A small hand-turned crane has an upright post and a boom, both of 20 mm round 6061 bar, and this piece joins them for good. The datum is the point where their axes cross. The post comes from straight below, and the boom leaves at 25 degrees above level. Both bars end 8 mm short of the datum. The boom carries 100 N at its tip, 272 mm out from the post's axis. Only one is made a year, for use indoors.

The joint must pass on 100 × 272 = 27 N·m and hold the angle while it is welded. Mitring the bars and welding them directly would leave the angle to the fixture. A short drum with a seat for each bar sets it by itself.

The drum is turned from 6061, the alloy of the bars, 34 mm in diameter and 26 mm wide. Its seats are drilled in a jig from the rim to 8 mm from the axis, so each bar enters 9 mm. They are 20.1 mm across, for a close slip fit.

The width leaves about 3 mm of metal on either side of a seat, and 1 mm at the chamfered rim. At 115 degrees apart, the nearest edges of the two seats stay about 2.7 mm clear of each other, so the bars do not meet. The welds run round the bars where they enter, but for a 5 mm gap in each, beside one of the drum's flat faces. Each bar shuts off the hollow that the drill's point leaves, and without the gap the heated air in it would blow through the bead as it closes. There the boom's load strains the weld least. The drum's edges have 2 mm chamfers.

The model, in CadQuery:

```python
"""Davit knuckle. The origin is the datum; Y is up, and the drum's axis lies along Z."""

import math
import cadquery as cq


def tan(angle):
    return math.tan(math.radians(angle))


BOOM_ANGLE = 25
KNUCKLE_D, KNUCKLE_W, KNUCKLE_SEAT, KNUCKLE_CHAMFER, KNUCKLE_HOLE = 34, 26, 8, 2, 20.1


def drill_point(diameter):
    return diameter / 2 / tan(59)


KNUCKLE_WAYS = (-90, BOOM_ANGLE)  # the seats of post and boom

knuckle = (
    cq.Workplane("XY")
    .circle(KNUCKLE_D / 2)
    .extrude(KNUCKLE_W / 2, both=True)
    .edges("%CIRCLE")
    .chamfer(KNUCKLE_CHAMFER)
)

seat = (
    cq.Workplane("XY")
    .polyline([
        (KNUCKLE_SEAT - drill_point(KNUCKLE_HOLE), 0),
        (KNUCKLE_SEAT, KNUCKLE_HOLE / 2),
        (KNUCKLE_D, KNUCKLE_HOLE / 2),
        (KNUCKLE_D, 0),
    ])
    .close()
    .revolve(360, (0, 0, 0), (1, 0, 0))
)

for angle in KNUCKLE_WAYS:
    knuckle = knuckle.cut(seat.rotate((0, 0, 0), (0, 0, 1), angle))

result = knuckle
```
